- A robot's position memory lives on a small circuit board with two lithium cells, inside the connector box at its foot. This lid closes the box and carries the board, so that cells can be changed outside the box.
- Box: a flat milled face 146 mm long and 96 mm high. Its window is 100 x 58 mm, centred 68 mm from the face's front end and midway up.
- Board: 96 x 54 mm, with holes 4 mm in from each edge. It sits on bought M3 standoffs 10 mm high, whose threads are 6 mm long.
- The board must pass through the window together with the lid.
- Near the floor, among boots, trolleys and dust.
- One per robot, 100 a year.

The board hangs on the lid's inner face and comes out with it, so the cells are never changed by feel inside the box.

The lid is laser-cut from 6 mm S235. That thickness takes the whole 6 mm thread of the standoffs, so no nuts or welded studs are needed and nothing stands out in front. It also shrugs off a trolley.

It measures 132 x 90 mm with 5 mm corners. That covers the window by 16 mm on every side and stays within the milled face, 2 mm from its front end.

Four M3 threads at ±44 and ±23 mm hold the board in the middle of the window, with 2 mm of air all round as it passes. Four M5 screws through 5.5 mm holes sit 8 mm in from the edges, on the land outside the window. The blank is tumbled, since hands hold it by its edges.

The part in CadQuery (millimetres):

```python
"""Battery lid."""

import cadquery as cq

CLEARANCE = {3: 3.4, 4: 4.5, 5: 5.5, 6: 6.6, 8: 9, 10: 11, 12: 13.5, 16: 17.5, 20: 22}  # ISO 273
LID_WIDTH = 132
PANEL_HEIGHT = 90
PANEL_THICK = 6
PANEL_RIM = 16
PANEL_CORNER = 5
BOARD_SIZE = (96, 54)
BOARD_INSET = 4

lid = (
    cq.Workplane("XY")
    .box(LID_WIDTH, PANEL_HEIGHT, PANEL_THICK, centered=(True, True, False))
    .edges("|Z")
    .fillet(PANEL_CORNER)
    .faces(">Z")
    .workplane(origin=(0, 0, PANEL_THICK))
    .rarray(LID_WIDTH - PANEL_RIM, PANEL_HEIGHT - PANEL_RIM, 2, 2)
    .hole(CLEARANCE[5])
    .faces(">Z")
    .workplane(origin=(0, 0, PANEL_THICK))
    .rarray(BOARD_SIZE[0] - 2 * BOARD_INSET, BOARD_SIZE[1] - 2 * BOARD_INSET, 2, 2)
    .hole(3)
)

result = lid
```
